A cover over a signal cable's entry into a motor's rear housing. It keeps dirt out and holds the cable.
- Origin: 1.5 mm behind the middle of the seat's front edge, X across, Y rearward; the cable leaves towards the front.
- Aluminium seat: 31.4 mm wide, 24.2 mm long. Threads M3, 4 mm deep, at X ±10.2, Y 13.3. Opening 11 x 10 mm, centred at Y 14.
- Sponge seal under the cover: 1 mm when squeezed.
- Cable of 6 mm in a 7 mm sleeve, which ends at Y 4.3; crimped hexagon ferrule, 6.8 mm over flats, 3 mm long.
- Rubber seal round the sleeve: round head 9.2 mm wide on legs, 9.1 mm high, 4.3 mm long, with 11.4 mm ears over its inner 2 mm.
- Twelve thin wires loop back and down into the opening.
- Loads: 50 N pull, push, twist; 85 C.
- Up to 18 mm high; 600 needed yearly.

The wires need height to loop before they drop, and the seat is short, so this is a hood and not a flat plate: 30 x 22 mm and 11.3 mm high, with 2.2 mm of roof. Its shoulders slope from 3.2 mm at the edge up to the top, and it is at its widest only beside the screws.

PA6-GF30 V0, moulded open side down, forms the inside in one pull. Two ribs with 6.2 mm openings hold the ferrule lengthwise, 0.2 mm clear at each end; a 7 mm wide pocket stops it from turning. Thus a tug reaches the screws and not the wires.

The front wall is 2 mm thick, and the seal's ears sit behind it. Each shoulder has two blind holes from below, 2.1 mm wide and 8 mm deep, which thin it so that it does not sink. The screw heads lie in 6.2 mm wells on 1.8 mm of plastic, and a 1 mm foot under each sets the sponge's squeeze.

The part in CadQuery (millimetres):

```python
"""Encoder cable hood. Z = 0 is its underside, 1 mm above the seat; only the two feet reach down to the seat."""

import math
import cadquery as cq

W = 80
M3_HOLE = 3.4
GASKET_SQUEEZED = 1
FOOT_D = 5.2
COVER_WALL, MOULD_DRAFT, EAR_T, SCREW_WELL = 2, 3, 1.8, 6.2
BLOCK_H = 12.5
HOOD_PLATE_T = 3.2
HOOD_H = 11.3
HOOD_TOP = 11
HOOD_PLAN = [(8, 0), (8, 4), (15, 9), (15, 17.5), (8, 22)]
HOOD_SCREW = (10.2, 13.3)
HOOD_ROOM = ((6.1, 20), (5.3, 19.5))
HOOD_CORES, CORE_PIN = [(8.6, 7.9), (8.6, 18.4)], (2.1, 8)  # blind holes that thin its shoulders
GROMMET_WALL = 1
GROMMET_SQUEEZE = 0.1
FORK_AT, FORK_T, FORK_PLAY = 4.5, 1.4, 0.2  # two forked ribs take the cable's pull and push from its ferrule, the cheeks between them its twist
FERRULE_L = 3
FERRULE_WALL = 0.7
FERRULE_BITE = 0.3
CHEEK_PIN, CHEEK_WALL = (1.6, 6), 1.3  # a blind hole that thins each cheek
FORKS_L = FERRULE_L + 2 * (FORK_PLAY + FORK_T)
ENCODER_CABLE_D = 6
SHEATH_D = 7


def slope(angle):
    return math.tan(math.radians(angle))


def both_sides(half):
    return [*half, *[(-x, y) for x, y in reversed(half)]]


def turned(profile):
    """Revolves a closed profile of (diameter, z) about Z."""
    return cq.Workplane("XZ").polyline([(d / 2, z) for d, z in profile]).close().revolve(360, (0, 0), (0, 1))


def arch(y, radius, high, draft):
    """A round head, its middle so high above z = 0, on two legs that spread by the draft."""
    foot = radius + high * slope(draft)
    return (
        cq.Workplane("XZ", origin=(0, y, 0))
        .moveTo(foot, 0)
        .lineTo(radius, high)
        .threePointArc((0, high + radius), (-radius, high))
        .lineTo(-foot, 0)
        .close()
    )


def cable_mouth(cable_d):
    """The opening for a grommet."""
    r = cable_d / 2 + GROMMET_WALL
    return arch(0, r, r, MOULD_DRAFT)


def wedge(foot, top, front, height, lean):
    """A roof shape between two rectangles (half width, rear end); its front leans back by the draft."""
    (foot_half, foot_rear), (top_half, top_rear) = foot, top
    return (
        cq.Workplane("XY")
        .polyline(both_sides([(foot_half, front), (foot_half, foot_rear)]))
        .close()
        .workplane(offset=height)
        .polyline(both_sides([(top_half, front + lean * height), (top_half, top_rear)]))
        .close()
        .loft(ruled=True)
    )


def pins(points, pin_d, deep):
    """Core pins that narrow upwards by 1 degree."""
    return cq.Workplane("XY").pushPoints(points).circle(pin_d / 2).extrude(deep, taper=1)


def screw_well():
    top = EAR_T + BLOCK_H
    return turned([(0, 0), (M3_HOLE, 0), (M3_HOLE, EAR_T), (SCREW_WELL, EAR_T), (SCREW_WELL + 2 * BLOCK_H * slope(1), top), (0, top)])


def ferrule_flats(cable_d):
    return cable_d + 2 * (FERRULE_WALL - FERRULE_BITE)


def cable_cover(skin, room, sleeved_d, cable_d, screw):
    """Hollows a cable cover round its forks and the ferrule's pocket, and adds its mouth, two screw wells and the feet under them."""
    high, middle, pocket = sleeved_d / 2 + GROMMET_WALL, FORK_AT + FORKS_L / 2, ferrule_flats(cable_d) + FORK_PLAY
    roof, (pin_d, pin_deep) = 2 * high + GROMMET_SQUEEZE, CHEEK_PIN
    at_middle = cq.Workplane("XY", origin=(0, middle, 0))
    hollow = (
        wedge(*room, COVER_WALL, roof, slope(MOULD_DRAFT))
        .cut(at_middle.rect(W, FORKS_L).extrude(BLOCK_H, taper=-1))
        .union(arch(FORK_AT - 1, (cable_d + FORK_PLAY) / 2, high, 1).extrude(-FORKS_L - 2))
        .union(cq.Workplane("XY", origin=(0, middle, 0)).rect(pocket, FORKS_L - 2 * FORK_T).extrude(roof, taper=0.5))
    )
    cover = (
        skin.cut(hollow)
        .cut(pins(both_sides([((pocket + pin_d) / 2 + CHEEK_WALL, middle)]), pin_d, pin_deep))
        .cut(cable_mouth(sleeved_d).extrude(-COVER_WALL - 1))
    )
    foot = turned([(M3_HOLE, 0), (FOOT_D, 0), (FOOT_D - 0.1, -GASKET_SQUEEZED), (M3_HOLE, -GASKET_SQUEEZED)])
    for x, y in both_sides([screw]):
        cover = cover.cut(screw_well().translate((x, y, 0))).union(foot.translate((x, y, 0)))
    return cover


def hood_skin():
    wide = HOOD_PLAN[2][0]
    shoulders = (  # the sloping shoulders
        cq.Workplane("XZ")
        .polyline(both_sides([(wide, 0), (wide, HOOD_PLATE_T), (HOOD_TOP, HOOD_H)]))
        .close()
        .extrude(-HOOD_PLAN[-1][1])
    )
    return (
        cq.Workplane("XY")
        .polyline(both_sides(HOOD_PLAN))
        .close()
        .extrude(HOOD_H, taper=MOULD_DRAFT)
        .intersect(shoulders)
        .faces(">Z")
        .edges()
        .fillet(0.8)
    )


hood = cable_cover(hood_skin(), HOOD_ROOM, SHEATH_D, ENCODER_CABLE_D, HOOD_SCREW)

result = hood.cut(pins(both_sides(HOOD_CORES), *CORE_PIN))
```
